When a circuit breaker closes, a strong spring drives a rod upward and has energy left over. An elastic stop must absorb it at the end of each stroke.

- It sits on the 9.95 rod, inside a steel sleeve of 21 bore, between the sleeve's flat inner shoulder and a flat piston 20.8 across that the rod pulls toward it.
- The bore is 65 deep below the shoulder. It must also hold the piston (4), its nut (9.2) and the rod's 25.4 of downward travel.
- Spare energy: about 10 J a stroke. The spring still pushes with 630 N, also at rest.
- The rod may overrun by 4.1 at most.
- 10,000 strokes, up to 40 °C round the machine, some grease.
- 3,000 a year.

Ten joules in 4 mm is too much for soft rubber, so the buffer is polyurethane of 64 Shore D. It is a plain sleeve, sawn from extruded tube, and needs no mould.

The bore leaves 26.4 of length after piston, nut and travel; the buffer uses 26, as a longer one strains less. With 19 outside and 10.2 inside its section is 202 mm², and its stiffness is estimated at 1.9 kN/mm. It stops the rod in about 3.5 mm: ½ × 1.9 × 3.5² = 11.6 J, which covers the spare energy and most of the spring's last push.

The material hardly changes volume, so it needs room to swell. At 3.5 mm its section grows to 202 × 26/22.5 = 233 mm², and the space between rod and sleeve is 268. The peak of about 6.6 kN means 33 MPa, so its life has to be tested.

The model, in CadQuery:

```python
"""Closing buffer."""

import cadquery as cq

CLOSING_BUFFER = (19, 10.2, 26)


def ring(outside, bore, length):
    return cq.Workplane("XY").circle(outside / 2).circle(bore / 2).extrude(length)


result = ring(*CLOSING_BUFFER)
```
